- Collects debris in a pool robot: 2.5 litres, sand of 0.15 mm retained, 30 N when lifted out.
- Datum: x from the mid-plane, y from the rear axle, z from the floor.
- Inlet from below: a soft lip round an opening of about 75 x 25 mm, centred near y 199, free height z 173.8. It must be pressed lightly.
- A rubber flap, 78 x 42.5 mm, lies over the inlet inside, with two screws at x ±24, y 221.
- Pump tube: 58 mm, centred on y 39; water must reach it freely.
- Lid: its skirt fits round the rim from outside, overlapping 6 mm. Two tabs, inner faces at x ±88.3, y 98 to 118, must catch on this part.
- Chamber: floor at z 45, with two stops at z 53.8; front wall about y 237. Up to z 105.3 it is a well, inside about 141 x 52 mm at the floor (y 100 to 152) and 153 x 79 mm at the top (y 84 to 163). Higher up, foam floats stand on both sides, inner faces at x ±88.3, z 141 to 229.
- Clogged, it sees 6.5 kPa from inside.
- 30,000 a year, in chlorinated water.

The shape is a deep hopper beside the pump, with a shelf at z 173 over the inlet and a recess that leaves room for water round the pump tube. It holds about 2.8 litres to the rim. The shelf presses the soft lip by 0.8 mm.

Four mesh panels are moulded into windows in the sides, front and rear, about 420 cm2 in all, with their edges held over 3.5 mm. That saves gluing. Glass-filled polypropylene gives stiffness and stands chlorine; the wall is 2.2 mm.

Clogging loads the windows, so bars 5 mm wide cross them, most of them with ribs 7 mm high outside. The longest level bar spans 150 mm and carries about 0.36 N/mm. Even without help from the upright bar, that bends it to about 32 MPa.

A flange under the rim takes the lid's skirt, which hoops the rim when suction bulges it outward. Two lugs, 1.2 mm deep, hold the lid's tabs.

CAD program (CadQuery, mm):

```python
"""Basket."""

import math
import cadquery as cq

DRAFT = 0.6
SMALL_BOSS_D = 6.2
SMALL_PILOT = 2.3
NECK_Z = 102.5  # underside of the ledge round the chamber's well; the upright ribs start above its top, z 105.3
BASKET_T, MESH_T, SHELF_Z = 2.2, 0.1, 173
BASKET_SIDE = ((104, 55), (148, 55), (177, SHELF_Z), (231, SHELF_Z), (233, 265), (44, 265))
BASKET_END = ((-67.6, 50), (67.6, 50), (86.7, 270), (-86.7, 270))
BASKET_NOTCH = ((-70, 18), (70, 18), (33, 94, BASKET_T / 2), (-33, 94, BASKET_T / 2))
BASKET_RIM = ((30, 251), (140, 251), (200, 240), (240, 220))
MESH_SIDE = ((107, 61), (145, 61), (173.5, 179), (226, 179), (226, 216), (198, 230), (59, 230))
MESH_FRONT = ((-62, 62), (62, 62), (71, 168), (-71, 168))
MESH_REAR = ((-27, 100), (27, 100), (27, 240), (-27, 240))
MESH_LAP = 3.5
BAR_Z, BAR_Y, BAR_W, BAR_RIB, BAR_COVE = (118, 182), 129.5, 5, (1.8, 7), 0.6  # bars across the windows, most with a rib outside
INLET = (-34, 34, 189, 209, 5)
FLAP_Y = 221
FLAP_SCREWS = (-24, 24)
MOUTH, MOUTH_Z = ((33, 94), (55, 48.8), (84.4, 48.8), (84.4, 140), (83.4, 200), (81.9, 231.7)), 246  # outside of the basket's rim, and the height at which it has this size
SKIRT_LAP = 6
TAB_X = 88.3
CATCH_LUG, CATCH_DEPTH = (102, 114), 1.2
LUG_FOOT = BASKET_RIM[0][1] - SKIRT_LAP - BASKET_T


def tan(degrees):
    return math.tan(math.radians(degrees))


def rect(x0, x1, y0, y1, r=0):
    return [(x0, y0, r), (x1, y0, r), (x1, y1, r), (x0, y1, r)]


def both_halves(right):
    """A symmetric outline from its right half."""
    return [*right, *((-p[0], *p[1:]) for p in reversed(right) if p[0])]


def inset(corners, by):
    """The counter-clockwise outline (u, v, radius) with each side moved inward."""
    points, out = [cq.Vector(*c[:2]) for c in corners], []
    for k, c in enumerate(corners):
        a = (points[k] - points[k - 1]).normalized()
        b = (points[(k + 1) % len(points)] - points[k]).normalized()
        p = points[k] + cq.Vector(-a.y - b.y, a.x + b.x) * (by / (1 + a.dot(b)))
        r = c[2] if len(c) > 2 else 0
        out.append((p.x, p.y, max(r - math.copysign(1, a.cross(b).z) * by, 0.3) if r else 0))
    return out


def sketch(corners, plane="XY", offset=0):
    """A closed wire through corners (u, v) or (u, v, radius)."""
    points, turns = [cq.Vector(*c[:2]) for c in corners], []
    for k, c in enumerate(corners):
        p, r = points[k], c[2] if len(c) > 2 else 0
        if not r:
            turns.append((p,))
            continue
        a = (points[k - 1] - p).normalized()
        b = (points[(k + 1) % len(points)] - p).normalized()
        half = math.acos(max(a.dot(b), -1)) / 2
        turns.append((p + a * (r / math.tan(half)), p + (a + b).normalized() * (r / math.sin(half) - r), p + b * (r / math.tan(half))))
    start = turns[0][-1]
    outline = cq.Workplane(plane).workplane(offset=offset).moveTo(start.x, start.y)
    for turn in turns[1:] + turns[:1]:
        outline = outline.lineTo(turn[0].x, turn[0].y)
        if len(turn) > 1:
            outline = outline.threePointArc((turn[1].x, turn[1].y), (turn[2].x, turn[2].y))
    return outline.close()


def prism(corners, start, end, draft=0, plane="XY", true_at=None):
    """The outline drawn from start to end along the plane's normal, narrowing by draft; it has its size at start, or at true_at."""
    if not draft:
        return sketch(corners, plane, start).extrude(end - start)
    zero, way = start if true_at is None else true_at, math.copysign(1, end - start)
    wires = [sketch(inset(corners, (at - zero) * way * tan(draft)), plane, at).val() for at in (start, end)]
    return cq.Workplane(obj=cq.Solid.makeLoft(wires, True))


def across(corners, x0, x1, draft=0):
    """An outline in y and z, drawn along x."""
    return prism(corners, x0, x1, draft, "YZ")


def along(corners, y0, y1):
    """An outline in x and z, drawn along y."""
    return prism(corners, -y0, -y1, 0, "XZ")


def block(x0, x1, y0, y1, z0, z1):
    return cq.Workplane("XY", origin=(x0, y0, z0)).box(x1 - x0, y1 - y0, z1 - z0, centered=False)


def boss(x, y, top, foot, d):
    """An upright screw boss, narrowest at its free end."""
    height = foot - top
    return cq.Workplane(obj=cq.Solid.makeCone(d / 2, d / 2 + height * tan(DRAFT), height, cq.Vector(x, y, top), cq.Vector(0, 0, 1)))


def creases(body, hollow, where=None, least=30):
    """The body's inside corners, or its outside ones: the edges at which its faces turn by more than least degrees, and whose middle lies where it says."""
    solid = body.solids().val()

    def is_crease(edge):
        middle = edge.positionAt(0.5)
        if where is not None and not where(middle):
            return False
        faces = edge.ancestors(solid, "Face").Faces()
        a, b = faces[0].normalAt(middle), faces[-1].normalAt(middle)
        if math.degrees(a.getAngle(b)) <= least:
            return False
        # a small step out of one face and back under the other stays in the material only at an inside corner
        return solid.isInside(middle + (a - b).normalized() * 0.01) == hollow

    return body.edges().filter(is_crease)


def rounded(body, radius, where=None, least=30):
    """The body with a radius on its outside corners."""
    return creases(body, False, where, least).fillet(radius)


def coved(body, radius, where=None, least=30):
    """The body with a radius in its inside corners."""
    return creases(body, True, where, least).fillet(radius)


def over_rim(drop=0):
    """All that lies over the basket's rim, from that far under it."""
    return across([*((y, z - drop) for y, z in BASKET_RIM), (240, 290), (30, 290)], -100, 100)


def mouth(out=0):
    """What lies inside the outline of the basket's rim, grown by out."""
    return prism(inset(both_halves(MOUTH), -out), 205, 281, DRAFT, true_at=MOUTH_Z)


def basket_form(depth=0):
    """The basket as a full body, that deep."""
    hull = across(inset(BASKET_SIDE, depth), -100, 100).intersect(along(inset(BASKET_END, depth), 30, 240))
    notch = prism(inset(BASKET_NOTCH, -depth), 280, 50, -1, true_at=250)
    form = coved(hull.cut(notch), BASKET_T / 2 + depth)
    return rounded(form, 1.5 * BASKET_T - depth, lambda p: p.z < BASKET_SIDE[-1][1] - 1, 10)


def mesh_planes():
    """Inner faces of the basket's right, front and rear walls; each normal points out of the basket."""
    (x0, z0), (x1, z1) = inset(BASKET_END, BASKET_T)[1][:2], inset(BASKET_END, BASKET_T)[2][:2]
    (y0, h0), (y1, h1) = inset(BASKET_SIDE, BASKET_T)[1][:2], inset(BASKET_SIDE, BASKET_T)[2][:2]
    return {"side": cq.Plane(origin=(x0, 0, z0), xDir=(0, 1, 0), normal=(z1 - z0, 0, x0 - x1)),
            "front": cq.Plane(origin=(0, y0, h0), xDir=(-1, 0, 0), normal=(0, h1 - h0, y0 - y1)),
            "rear": cq.Plane(origin=(0, BASKET_NOTCH[2][1] + BASKET_T, 250), xDir=(1, 0, 0), normal=(0, -1, -tan(1)))}


def mesh_panel(wall):
    """A mesh panel, lying in the inner face of its wall."""
    plane = mesh_planes()[wall]
    corners = {"side": MESH_SIDE, "front": MESH_FRONT, "rear": MESH_REAR}[wall]
    return prism([(u, (z - plane.origin.z) / plane.yDir.z, 2) for u, z in corners], 0, MESH_T, plane=plane)


def side_ribs():
    """They stand out from the bars of the right wall, and bear the pump's 6.5 kPa."""
    (x0, z0), (x1, z1), (t, height) = BASKET_END[1], BASKET_END[2], BAR_RIB
    wall = lambda z: x0 + (x1 - x0) * (z - z0) / (z1 - z0)
    (y0, h0), (y1, h1) = BASKET_SIDE[0], BASKET_SIDE[-1]
    ribs = []
    for z, front in zip(BAR_Z, (159, 228)):
        x, rear = wall(z), y0 + (y1 - y0) * (z - h0) / (h1 - h0) + 3
        plan = prism([(x - 1, rear), (x + height, rear + 12), (x + height, front - 12), (x - 1, front)], z - t, z + t)
        ribs.append(plan.intersect(across(rect(30, 240, z - t / 2, z + t / 2), x - 1, x + height + 1, DRAFT)))
    low, high = NECK_Z + 4, LUG_FOOT + 1
    upright = along([(wall(low) - 1, low), (wall(BAR_Z[0]) + height, BAR_Z[0]), (wall(BAR_Z[1]) + height, BAR_Z[1]), (wall(high) + 1.5, high), (wall(high) - 1, high)], BAR_Y - t, BAR_Y + t)
    return [*ribs, upright.intersect(across(rect(BAR_Y - t / 2 - 0.1, BAR_Y + t / 2 + 0.1, 90, 260), 70, 90, DRAFT))]


def front_rib():
    (y0, z0), (y1, z1), (t, height), z = BASKET_SIDE[1], BASKET_SIDE[2], BAR_RIB, BAR_Z[0]
    y = y0 + (y1 - y0) * (z - z0) / (z1 - z0)
    plan = prism(both_halves([(62, y - 1), (46, y + height)]), z - t, z + t)
    return plan.intersect(prism(rect(-70, 70, z - t / 2, z + t / 2), -y + 1, -y - height - 1, DRAFT, "XZ"))


# full body with its ribs
low_rib, high_rib, upright = side_ribs()
level_ribs = low_rib.union(high_rib).mirror("YZ", union=True).union(front_rib())
basket = coved(basket_form().union(level_ribs), BAR_COVE)
basket = basket.union(coved(basket_form().union(upright.mirror("YZ", union=True)), BAR_COVE))

# rim, flange and catch lugs
basket = basket.cut(over_rim(SKIRT_LAP).cut(mouth()))
flange = mouth(BASKET_T).intersect(over_rim(SKIRT_LAP + BASKET_T)).cut(over_rim(SKIRT_LAP))
rim = mouth().intersect(over_rim(SKIRT_LAP + 1)).cut(over_rim(-1))
tip = TAB_X + CATCH_DEPTH
lug = along([(MOUTH[2][0], LUG_FOOT), (tip, LUG_FOOT), (tip, LUG_FOOT + 0.8), (tip - 1.4, LUG_FOOT + BASKET_T), (MOUTH[2][0], LUG_FOOT + BASKET_T)], *CATCH_LUG)
basket = basket.union(flange).union(rim).union(lug.mirror("YZ", union=True))

# inside
basket = basket.cut(basket_form(BASKET_T)).cut(over_rim())

# windows, with bars left across them
low_bar, high_bar = (block(-100, 100, 30, 240, z - BAR_W / 2, z + BAR_W / 2) for z in BAR_Z)
side = (
    across(inset(MESH_SIDE, MESH_LAP), 60, 95)
    .cut(low_bar)
    .cut(high_bar)
    .cut(block(50, 100, BAR_Y - BAR_W / 2, BAR_Y + BAR_W / 2, 50, 250))
)
front = (
    along(inset(MESH_FRONT, MESH_LAP), 140, 180)
    .cut(low_bar)
    .cut(high_bar)
    .cut(block(-BAR_W / 2, BAR_W / 2, 130, 190, 50, 180))
)
rear = along(inset(MESH_REAR, MESH_LAP), 85, 101).cut(high_bar)
basket = basket.cut(side).cut(side.mirror("YZ")).cut(front).cut(rear)

# seats of the mesh panels
side_panel = mesh_panel("side")
basket = basket.cut(side_panel).cut(side_panel.mirror("YZ")).cut(mesh_panel("front")).cut(mesh_panel("rear"))

# inlet and the flap's screws
for x in FLAP_SCREWS:
    basket = basket.union(boss(x, FLAP_Y, SHELF_Z - 7, SHELF_Z + 1, SMALL_BOSS_D))
pilots = (
    cq.Workplane("XY", origin=(0, 0, SHELF_Z + BASKET_T))
    .pushPoints([(x, FLAP_Y) for x in FLAP_SCREWS])
    .circle(SMALL_PILOT / 2)
    .extrude(-10)
)
basket = basket.cut(prism(rect(*INLET), SHELF_Z, SHELF_Z + BASKET_T)).cut(pilots)

result = basket
```
